Please design the cover over the battery in a small robot's back. The owner removes it with a screwdriver to change the pack.

Measure from the centre of the recess it lies in: 72.8 mm wide, 74.3 high, 3 deep, corners 7.15 radius. The recess floor is the datum for depth. Holes for 2.2 mm tapping screws lie on the middle line, 33 mm above and 34 mm below centre; the screws have heads 4.2 across and 1.8 high.

The pack, 67 x 37.5 mm, is centred 11 mm below the middle, and its top lies 0.8 mm under the recess floor. A foam pad, 56 x 26 x 2 mm, goes between pack and cover and should be squeezed to 1.4 mm. Above the pack, from 10 to 29 mm over centre, an opening 68.5 mm wide leads to warm electronics that need air. The 2.1 kg robot may fall on its back. 10,000 a year.

The door fills its recess: 72.5 x 74 mm, 3 mm thick, with 0.15 mm of play a side and edges drafted 2°. It is injection moulded in ABS, which is tough and gives vents, recesses and grip in one shot.

The pad needs 1.4 mm and the recess leaves only 0.8, so the inner face has a pocket 0.6 mm deep. At 66 x 38 mm it is larger than the pad and leaves 2.4 mm of door.

Two screw recesses, 4.6 mm wide and 1.8 mm deep, sink the heads flush and leave 1.2 mm under them. Four slots, 40 x 1.8 mm, lie over the upper opening and let the warm air out. Three shallow grooves, 0.5 mm deep, give a fingertip some grip. They lie over the pocket, and leave 1.9 mm of door there.

The part in build123d (millimetres):

```python
"""Battery door. x runs across, y up and z outward; the recess's centre lies at x = 0, y = 280.5, and its floor at z = 47."""

import math
from build123d import *

DRAFT = 1
PASS_D = 2.5
M2_SINK = 4.6
BACK_DEPTH = 50
PACK_Y = 269.5
DOOR, DOOR_Y, DOOR_THICK, DOOR_SCREWS = (72.5, 74), 280.5, 3, [(0, 246.5), (0, 313.5)]
DOOR_POCKET = (66, 38, 0.6)
VENTS = (294.5, 298.5, 302.5, 306.5)  # in the door


def slope(degrees):
    return math.tan(math.radians(degrees))


def outline(corners, inset=0.0):
    """A polygon of (x, y, radius) with its corners rounded, drawn in by inset."""
    area = sum(a[0] * b[1] - b[0] * a[1] for a, b in zip(corners, corners[1:] + corners[:1]))
    corners = corners if area > 0 else corners[::-1]
    bends = []
    for before, here, after in zip(corners[-1:] + corners[:-1], corners, corners[1:] + corners[:1]):
        at = Vector(*here[:2])
        come, go = (at - Vector(*before[:2])).normalized(), (Vector(*after[:2]) - at).normalized()
        turn = math.atan2(come.cross(go).Z, come.dot(go))
        left = Vector(0, 0, 1).cross(come + go).normalized()
        at += left * (inset / math.cos(turn / 2))
        radius = max(here[2] - math.copysign(1, turn) * inset, 0.4) if here[2] else 0
        run = radius * math.tan(abs(turn) / 2)
        bends.append((at - come * run, at + left * math.copysign(radius / math.cos(turn / 2) - radius, turn), at + go * run))
    edges = []
    for bend, following in zip(bends, bends[1:] + bends[:1]):
        if (bend[2] - bend[0]).length > 1e-6:
            edges.append(Edge.make_three_point_arc(*bend))
        if (following[0] - bend[2]).length > 1e-6:
            edges.append(Edge.make_line(bend[2], following[0]))
    return Face(Wire(edges))


def oblong(x0, x1, y0, y1, radius=0.0, inset=0.0):
    return outline([(x0, y0, radius), (x1, y0, radius), (x1, y1, radius), (x0, y1, radius)], inset)


def centred(size, y=0.0, radius=0.0, inset=0.0):
    return oblong(-size[0] / 2, size[0] / 2, y - size[1] / 2, y + size[1] / 2, radius, inset)


def prism(face, z0, z1, draft=0.0, on=Plane.XY):
    """The face at z0, drawn to z1; with draft it narrows on the way."""
    face, way = Pos(0, 0, z0) * face, Vector(0, 0, z1 - z0)
    if not draft:
        return on * Solid.extrude(face, way)
    return on * Solid.extrude_taper(face if face.normal_at().dot(way) > 0 else -face, way, draft)


def pin(x, y, root, tip, d, draft=0.0, on=Plane.XY):
    """A boss or a hole, d across at its tip; with draft it grows toward its root."""
    start = Plane((x, y, root), x_dir=(0.8, 0.6, 0), z_dir=(0, 0, tip - root))
    if not draft:
        return on * Solid.make_cylinder(d / 2, abs(tip - root), start)
    return on * Solid.make_cone(d / 2 + abs(tip - root) * slope(draft), d / 2, abs(tip - root), start)


DOOR_SEAT = BACK_DEPTH - DOOR_THICK


def door_pocket(grow=0.0):
    return prism(centred(DOOR_POCKET, PACK_Y, 3, -grow), DOOR_SEAT, DOOR_SEAT + DOOR_POCKET[2] + grow, 2 * DRAFT)


with BuildPart() as door:
    add(prism(centred(DOOR, DOOR_Y, 7), DOOR_SEAT, BACK_DEPTH, 2))
    add([pin(x, y, BACK_DEPTH, z, d) for x, y in DOOR_SCREWS for z, d in ((DOOR_SEAT + 1.2, M2_SINK), (DOOR_SEAT, PASS_D))], mode=Mode.SUBTRACT)
    add(door_pocket(), mode=Mode.SUBTRACT)
    add([prism(centred((24, 1.6), PACK_Y + y, 0.7), BACK_DEPTH - 0.5, BACK_DEPTH) for y in (-4, 0, 4)], mode=Mode.SUBTRACT)  # grip
    add([prism(centred((40, 1.8), y, 0.8), BACK_DEPTH, DOOR_SEAT, DRAFT) for y in VENTS], mode=Mode.SUBTRACT)

result = door.part
```
